One end of a welded tube cabinet must be closed, and two cable sockets need a home there.

1. The cabinet's end is 380 mm wide and 200 mm high, made of 50 mm square tubes all round with open ends. The free field in the middle is 280 × 100 mm.
2. Both sockets have an M20 threaded stem 14 mm long, a 26 mm flange outside and a 5 mm thick nut inside.
3. Their plugs are 28 mm thick, and a hand must be able to turn each coupling ring.
4. Someone may trip over a cable: allow 100 N on a plug.
5. The panel is in view and is never removed.
6. Indoor use, 100 a year.

The panel does three jobs: it caps the tubes, stiffens the end and carries the sockets. A flat laser-cut sheet of DC01 does all of them, 380 × 200 mm and 2 mm thick. The corners have a 5 mm radius, and the edges, square in the program, are broken after cutting because hands pass them.

Two 20.3 mm holes at mid-height take the M20 stems with 0.3 mm of play, of which the powder coat takes about half. They lie 60 mm to one side of the middle and 20 mm to the other. That leaves 80 − 28 = 52 mm between the plugs for fingers, and both nuts land in the free field behind. With 2 mm of sheet and a 5 mm nut, the 14 mm stem has thread to spare.

The panel is welded to the tube ends and powder coated with the frame.

CAD program (OpenSCAD, mm):

```openscad
// Right panel. x runs outward from the tube ends, y from the panel's middle, z from the floor, 130 mm below the panel's lower edge.

$fn = 96;

WIDTH = 380;
HEIGHT = 200;
CLEARANCE = 130;
TUBE_R = 5;
PANEL_T = 2;
WAIST_Z = CLEARANCE + HEIGHT / 2;
// the socket holes' places across the panel, and their diameter
SOCKET_Y = [60, -20];
SOCKET_HOLE = 20.3;
eps = 0.01;

// a hole along x, from the panel's inner face outward
module bore(y, z, d, depth) {
    translate([-eps, y, z])
        rotate([0, 90, 0])
            cylinder(d = d, h = depth + 2 * eps);
}

module end_panel() {
    rotate([90, 0, 90])
        linear_extrude(PANEL_T)
            translate([0, WAIST_Z])
                offset(r = TUBE_R)
                    offset(delta = -TUBE_R)
                        square([WIDTH, HEIGHT], center = true);
}

difference() {
    end_panel();
    for (y = SOCKET_Y)
        bore(y, WAIST_Z, SOCKET_HOLE, PANEL_T);
}
```
